Two encoder heads and a brake solenoid need a carrier above the motor of a robot's wrist joint. Heights are from the motor's bearing plate, radii from the shaft. Three 15 mm spacers stand at radius 30.5, at 60°, 180° and 300°, and the M3 studs of three more go down through the plate into them; a bush for the central wire tube clips into a 12 mm hole. The heads, 8 × 15 × 3 mm with M2 screws 10 mm apart, sit at radius 17: one at 90° reads a disc at height 11.5 with a 0.5 mm gap, the other at 222° reads a ring at 20.3 with 0.8 mm. The 9 mm solenoid is at radius 29, 140°, its M2 screws 14 mm apart and 5 mm further in. Wires at 0° and motor leads at 270° must be held near radius 32, the leads clear of a brake star turning at radius 27.5, height 3.2 to 4.3. The housing's wall is at radius 35. Loads are a few newtons, in dry air; 9,000 a year.

The two reading gaps fix the plate: its underside at 15 mm and its top at 16.5 mm, so the sheet is 1.5 mm thick. At 9,000 a year it is stamped and bent from 5052-H32, which takes an inner bend radius equal to its thickness.

A 56 mm disc carries the heads, and three ears reach the spacers. Their holes are 3.4 mm, so the plate can centre itself on the wire tube before the stack of spacers is tightened. The solenoid's opening breaks through the rim.

Two tabs hang down in place of separate clips. The one at 0° is 9 mm long, with an 8 mm head below a 5 mm neck, so a cable tie can't slide off. The one at 270° is 14 mm long. Its 10 mm wide head covers heights 1 to 7.5 and so stands between the leads and the star, 1.3 mm from the tips. The disc is cut back beside each neck, so that the bends end at free edges.

CAD program (build123d, mm):

```python
"""Small mounting plate. Its underside is at z = 0, 15 mm above the motor's bearing plate, and its tabs hang below that."""

import math
from build123d import *

WRIST_LENGTH = 94.65


class Joint:
    """What the robot's large and small joints share, and the heights of the stack behind the motor, from the joint's output face."""
    stock, draft, wall_draft = 0.5, 0.7, 1.5  # die casting
    pilot_depth, pilot_play, side_screw_z, side_slot = 4, 0.04, 2.7, 3.1
    close_play, seat_play, bearing_grip, seal_grip, grommet_grip, stretch = 0.02, 0.01, 0.003, 0.1, 0.25, 0.75  # on the radius
    flat_play = 0.08  # between each of the shaft's flats and the wave generator's
    preload_h = 0.9  # the wave washer that lets the front bearing float, as fitted
    ledge_t, ledge_w, clamp_t, nip, clamp_land = 1, 1.5, 1, 0.1, 3  # the rear bearing locates the shaft both ways: a ring clamps it on the plate's ledge
    seal_lip, seal_press = 1, 0.3  # the flat ring's lip, and how far the housing's mouth bends it
    lip, bead, gasket, squeezed = 3, 1.5, 2.5, 1.7  # the foam takes up the tolerance of the standoffs
    shim, gap, star_teeth, wave_turns = 0.5, 0.5, 3, 3
    spigot, disc, head, ring = 1.5, 1, 3, 1.6
    middle_standoff, board = 10, 1.6
    post_thread = 7

    def __init__(self):
        self.seat = Plane((0, 0, self.seat_z)).rotated((0, -self.slope, 0))  # where the lid bears
        self.rim_plane = self.seat.offset(-self.squeezed)
        self.bolt_slot, self.side_slot_r = self.bolt + 0.3, self.r - 16.5
        self.seat_r, self.journal_r = self.bearing_r + self.seat_play, self.shaft_r + self.bearing_grip  # H7 and k5
        self.flat_r = self.cam_flats / 2 - self.flat_play
        self.plate_top = self.plate_z + self.plate_t
        self.front_bearing_z = self.front_seat_z + self.preload_h
        self.clamp_z, self.clamp_r = self.rear_bearing_z + self.bearing_w, self.clamp_screw_r + self.clamp_land
        self.lower_clip_z = self.clamp_z + self.shim
        self.wave_z = self.lower_clip_z + self.clip_t
        self.star_z = self.wave_z + self.wave_h + self.shim
        self.upper_clip_z = self.star_z + self.star_t + self.shim
        self.groove_w, self.grooves = self.clip_t + 0.1, (self.lower_clip_z, self.upper_clip_z - 0.1)
        self.flats_z, self.hub_z = self.star_z - self.shim - self.gap, self.upper_clip_z + self.clip_t
        self.mount_z = self.plate_top + self.lower_standoff
        self.mount_top = self.mount_z + self.mount_t
        self.shaft_end = self.mount_z - self.head - self.gap
        self.ring_z = self.mount_top + self.head + 0.8
        self.tube_end = self.ring_z + self.ring
        self.board_z = self.mount_top + self.middle_standoff
        self.board_top = self.board_z + self.board
        self.pin_head = self.star_z - self.gap - self.plate_top
        self.stroke = self.star_t + 2 * self.gap
        self.spring_z = self.plate_top - self.pin_stem - self.spring_fitted
        self.cord_room = 0.75 * self.cord  # depth of an O-ring's groove

    def on_seat(self, r, rise=0.0):
        """An oval round the barrel, parallel to the lid's seat: x and z of its back, x and z of its front, and its half width. The plate doesn't use it."""
        fall = r * math.tan(math.radians(self.slope))
        return -r, self.seat_z + rise - fall, r, self.seat_z + rise + fall, r


class Small(Joint):
    name, r, wall, gate = "Small", 37.5, 2.5, 12
    branch_z = 49
    branch_x = WRIST_LENGTH - branch_z
    mouth_z, seat_z, slope, top = 7.5, 73, 24, 100
    crotches, blend = (3.5, 1), 16
    # connection: four M3 to a side
    bolt, bolt_r, bolts, bolt_length, bolt_thread = 3, 30.5, (45, 75, 105, 135, 225, 255, 285, 315), 10, 7.5
    hexagon, hex_head, washer_r, washer_t = 5.5, 2, 3, 0.5
    rim, pilot_r, pilot_bore, keyhole, twist, rib = 3, 26.5, 17.5, 6.8, 12, 6.5
    slide_r, slide_top, mouth_depth = 34.1, 9, 13.5
    # lid
    lid_rows = (-37, 88, 37.3, 97, 37.2), (-36.8, 104, 36.8, 104, 36.8), (-34.5, 105, 34.5, 105, 34.5), (-27, 105.2, 27, 105.2, 27)
    lid_room = (-35.2, 87.5, 35.5, 96, 35.4), (-35, 102.3, 35, 102.3, 35), (-33.3, 103.2, 33.3, 103.2, 33.3), (-27, 103.4, 27, 103.4, 27)
    lid_wall, panels = 1.8, ((140, 24, 87), (175, 10, 93), (196, 24, 87))  # start angle, width, top
    post_r, posts, upper_standoffs, lower_standoff = 30.5, (60, 180, 300), (8, 8, 8), 15
    # strain wave gear size 14
    gear_r, gear_z, spline_r, spline_w, teeth_r, race_r, race_z, hat_z, bulkhead_z = 35, 9.5, 25, 6, 17.8, 26.5, 17.5, 29, 31.5
    gear_screw_r, gear_screws, gear_screw_length, gear_thread = 32, tuple(range(20, 360, 40)), 20, 7
    out_screw_r, out_screws, out_screw_length, out_screw_z = 22, tuple(22.5 + a for a in range(0, 360, 45)), 20, 3
    hub_r, grease_r, rib_top = 26.7, 14, 43
    cord, cord_groove, flange_o_ring, housing_o_ring = 1, 1.5, 36, 57
    # motor, its shaft in two 6803 bearings, and the wire tube
    shaft_r, shaft_bore, nose_r, cam_r, cam_flats, rotor_bore = 8.5, 6, 7, 8, 14.6, 9.5
    nose_groove_r, preload_t, preload_free = 6.7, 0.3, 1.4  # 20 N on the bearings
    bearing, bearing_r, inner_ring_r, bearing_w, front_seat_z, rear_bearing_z = "6803", 13, 9.95, 5, 28.5, 52.5
    clamp_bore, clamp_screw_r, clamp_screws = 12.2, 16.5, (60, 180, 300)  # the gear pulls or pushes the shaft with up to 40 N
    seal_r, seal_w, seal_z, nose_seal_r, floor_z = 11.5, 3, 24.5, 10, 34.5
    stator_r, stator_bore, stack_z, stack, winding = 25, 14.5, 38, 13, 3
    plate_r, plate_z, plate_t, plate_hub_r, notch_r = 33.7, 56, 3, 15, 7
    tube_r, tube_bore, tube_seat = 5.5, 4, 5
    # brake: 108 N on the greased star, which slips at 0.22 to 0.33 N m; with the gear's friction that holds 32 to 48 N m
    clip_t, groove_r, washer_out, washer_flats = 1, 8.1, 12, 15.6
    wave_b, wave_t, wave_h, wave_free = 2.6, 0.35, 2.7, 5  # 47 N/mm
    star_r, star_t, spoke_root, spoke_knee, root_fillet = 27.5, 1.1, 6.5, 2.2, 4  # stopped dead from full speed (0.04 J), a spoke takes 340 N and 730 MPa
    tip_angle, tip_r = 25, 0.6
    pin_r, pin_angle, pin_d, pin_head_d, pin_stem = 29, 140, 4, 9, 13
    spring_d, spring_wire, spring_coils, spring_fitted, spring_free = 3.6, 0.3, 10, 5, 9  # 0.9 N with the pin down, 0.45 N with it up
    solenoid_r, solenoid_top, solenoid_ear, plunger_r = 4.5, 7, (-5, 7), 1
    # encoders and board
    disc_r, mount_r, mount_t, board_r, rise_r, board_hole, board_notch_r = 19, 28, 1.5, 32, 31, 5, 36
    guard_r, guard_w, pegs = 28.8, 10, ()
    motor_angle, motor_head_angle, output_head_angle = 270, 90, 222
    rated, peak, wire_grip = 11, 28, 1.2
    motor_wire, motor_pitch, motor_amps, lead_r, tie_r = "AWG24 silicone", 1.4, 2, 31.9, 32.2
    lengths = {"motor": (22, 27), "brake": 11, "motor encoder": 28, "output encoder": 24, "tie": 27, "grommet": 15, "twist": 120}


SMALL = Small()
HEAD_LENGTH = 8
HEAD_SCREW = 5
HEAD_OVER = 2
TAB_OUT, TAB_WIDTH, TAB_LENGTH, TAB_HEAD = 1.5, 5, 9, 8  # the tab that the wires are tied to; its head keeps the tie on
GUARD_GAP = 1
UP = (Align.CENTER, Align.CENTER, Align.MIN)


def half_section(*corners):
    """Half section through corners (r, z). A third number chamfers that corner, or rounds it if negative."""
    with BuildSketch() as sketch:
        Polygon(*[c[:2] for c in corners], align=None)
        for r, z, size in (c for c in corners if len(c) > 2):
            corner = sketch.vertices().sort_by_distance((r, z, 0))[0]
            chamfer(corner, size) if size > 0 else fillet(corner, -size)
    return Plane.XZ * sketch.sketch


def around(r, angles, z=0.0, turn=Location()):
    """Places on a circle, each with its x pointing outward."""
    return [Rot(0, 0, a) * Pos(r, 0, z) * turn for a in angles]


def solenoid_screws(s):
    return [(s.solenoid_ear[0], side * s.solenoid_ear[1]) for side in (1, -1)]


def head_place(s, angle):
    return around(s.disc_r + HEAD_OVER - HEAD_LENGTH / 2, [angle])[0]


HEAD_SCREWS = (0, HEAD_SCREW), (0, -HEAD_SCREW)


def eared_disc(s, r, ear):
    """A disc with an ear on each post."""
    with BuildSketch() as outline:
        Circle(r)
        with Locations(around(s.post_r - 5, s.posts)):
            SlotCenterToCenter(10, 2 * ear)
        fillet([v for v in outline.vertices() if abs(math.hypot(v.X, v.Y) - r) < 0.01 and abs(v.Y) > 0.01], 1.5)
    return outline.sketch


def tabs(s):
    """What hangs from the mounting plate: the tab for the through wires, and the guard that stands between the motor's leads and the brake star.
    Each has an angle, the root of its bend, the width of its relief, its length and the width of its head. The ties go round their necks"""
    return ((0, s.mount_r + TAB_OUT - 2 * s.mount_t, s.mount_r + 10, TAB_LENGTH, TAB_HEAD),
            (s.motor_angle, s.guard_r - s.mount_t, s.guard_w + 4, s.lower_standoff - GUARD_GAP, s.guard_w))


def mounting_plate_face(s):
    with BuildSketch() as face:
        add(eared_disc(s, s.mount_r, 1.9 + s.mount_t))
        for angle, root, relief, _, _ in tabs(s):
            with Locations(around(root, [angle])):
                Rectangle(4 * s.mount_t, relief, mode=Mode.SUBTRACT)
                Rectangle(3 * s.mount_t, TAB_WIDTH, align=(Align.MAX, Align.CENTER))
        Circle(s.tube_seat + 1, mode=Mode.SUBTRACT)
        with Locations(around(s.post_r, s.posts)):  # wide enough for the plate to centre on the wire tube
            Circle(1.7, mode=Mode.SUBTRACT)
        with Locations(around(s.pin_r, [s.pin_angle])):
            Circle(s.solenoid_r + 0.2, mode=Mode.SUBTRACT)
            with Locations(solenoid_screws(s)):
                Circle(1.1, mode=Mode.SUBTRACT)
        with Locations(head_place(s, s.motor_head_angle), head_place(s, s.output_head_angle)):
            with Locations(*HEAD_SCREWS):
                Circle(1.1, mode=Mode.SUBTRACT)
    return face.sketch


s = SMALL

t = s.mount_t
with BuildPart() as piece:
    extrude(mounting_plate_face(s), amount=t)
    for angle, x, _, length, head in tabs(s):
        neck = half_section((x - 1, 0), (x + t, 0, -t), (x + t, -length), (x + 2 * t, -length), (x + 2 * t, t, -2 * t), (x - 1, t))
        extrude(Rot(0, 0, angle) * neck, amount=TAB_WIDTH / 2, both=True)
        with Locations(around(x + 1.5 * t, [angle], -length)):
            Box(t, head, length - TAB_LENGTH + t, align=UP)

result = piece.part
```
